Design the jaw of a handscrew clamp; one shape serves both sides, 10,000 a year. Measure from the tip end and the clamping face.

- Two steel barrel nuts lie across the jaw's thickness and must swivel in it: 19.8 mm diameter, 41 mm long, centred 137 mm from the tip and 37 mm from the face, and 222 mm and 18.5 mm.
- A 10.9 mm spindle runs through the middle of each nut, from face to back. It swings 15° each way along the jaw, but must not wander across it.
- Worst load: the work pushes the tip outward with 1.1 kN, the front nut pulls toward the face with 2.9 kN, and the rear nut pushes toward the back with 1.8 kN.
- The clamp also lies on its side on the bench. The handles, 42 mm across and centred on the jaw's thickness, must clear it, and so must the nuts.
- Room: 280 mm long, 63 mm high, 50 mm thick.

It grips finished wood, indoors, among wet glue.

The face must be kind to finished wood, yet the front nut presses on its bore with up to 5.6 MPa. Hard maple takes about 10 MPa across the grain. The jaw is sawn from planed board with the grain lengthwise, routed, sanded, and oiled against glue.

At 44 mm thick, it hides each nut end by 1.5 mm and lifts the handles nominally 1 mm off the bench. At 54 mm high, it leaves 27 mm of wood on the loaded side of the front bore and 25.5 mm at the rear. Counting only those 27 mm, the tip load bends the jaw at just under 40 MPa, against about 100 MPa for maple.

The bores are 20 mm, for 0.2 mm of play. The slots are 11.4 mm wide, which guides the spindle sideways, and flare 15° each way from the nut toward both edges. Their 5 mm corner radii suit a router cutter. A 30° taper down to a 15 mm tip removes wood where bending is small. Edges and corners are rounded.

CAD program (FreeCAD, mm):

```python
"""Jaw."""

from math import radians, tan
import FreeCAD as App
import Part
from FreeCAD import Vector

THREAD_D = 11
JAW_L, JAW_H, JAW_T = 254, 54, 44
TIP_H, TAPER_ANGLE = 15, 30
TAPER_L = (JAW_H - TIP_H) / tan(radians(TAPER_ANGLE))
KNEE_R, CORNER_R, EDGE_R = 25, 2, 1  # taper into back, across tip and heel, round both sides
FRONT_X, FRONT_Y = 137, 37  # nut centres, from the tip and from the clamping face
REAR_X, REAR_Y = 222, 18.5
NUT_PLACES = [(FRONT_X, FRONT_Y), (REAR_X, REAR_Y)]
BORE_D = 20
SLOT_W, SLOT_R, SWING = THREAD_D + 0.4, 5, 15  # flared slots in which the spindles swing, and which keep the tips in line


def slot_length(rise):
    """Length of a spindle slot at that distance from its nut."""
    return SLOT_W + 2 * abs(rise) * tan(radians(SWING))


def slot_section(rise):
    cx = slot_length(rise) / 2 - SLOT_R
    cy = SLOT_W / 2 - SLOT_R
    centres = [(cx, cy), (-cx, cy), (-cx, -cy), (cx, -cy)]
    arcs = [
        Part.makeCircle(SLOT_R, Vector(x, y, rise), Vector(0, 0, 1), 90 * i, 90 * (i + 1))
        for i, (x, y) in enumerate(centres)
    ]
    edges = []
    for arc, following in zip(arcs, arcs[1:] + arcs[:1]):
        edges += [arc, Part.makeLine(arc.Vertexes[-1].Point, following.Vertexes[0].Point)]
    return Part.Wire(edges)


def upright_edges(shape, *places):
    """Edges across the thickness at those distances from the tip."""
    return [
        e for e in shape.Edges
        if e.BoundBox.ZLength > 1 and any(abs(e.CenterOfMass.x - x) < 1e-3 for x in places)
    ]


outline = Part.makePolygon([
    Vector(x, y, -JAW_T / 2)
    for x, y in [(0, 0), (JAW_L, 0), (JAW_L, JAW_H), (TAPER_L, JAW_H), (0, TIP_H), (0, 0)]
])
jaw = Part.Face(outline).extrude(Vector(0, 0, JAW_T))
jaw = jaw.makeFillet(KNEE_R, upright_edges(jaw, TAPER_L))
jaw = jaw.makeFillet(CORNER_R, upright_edges(jaw, 0, JAW_L))
jaw = jaw.makeFillet(EDGE_R, [e for e in jaw.Edges if e.BoundBox.ZLength < 1])

for x, y in NUT_PLACES:
    for mouth in (0, JAW_H):
        rise = y - mouth
        slot = Part.makeLoft([slot_section(0), slot_section(rise)], True, True)
        slot.Placement = App.Placement(Vector(x, y, 0), App.Rotation(Vector(1, 0, 0), 90))
        jaw = jaw.cut(slot)

for x, y in NUT_PLACES:
    jaw = jaw.cut(Part.makeCylinder(BORE_D / 2, JAW_T, Vector(x, y, -JAW_T / 2)))

result = jaw
Part.show(result)
```
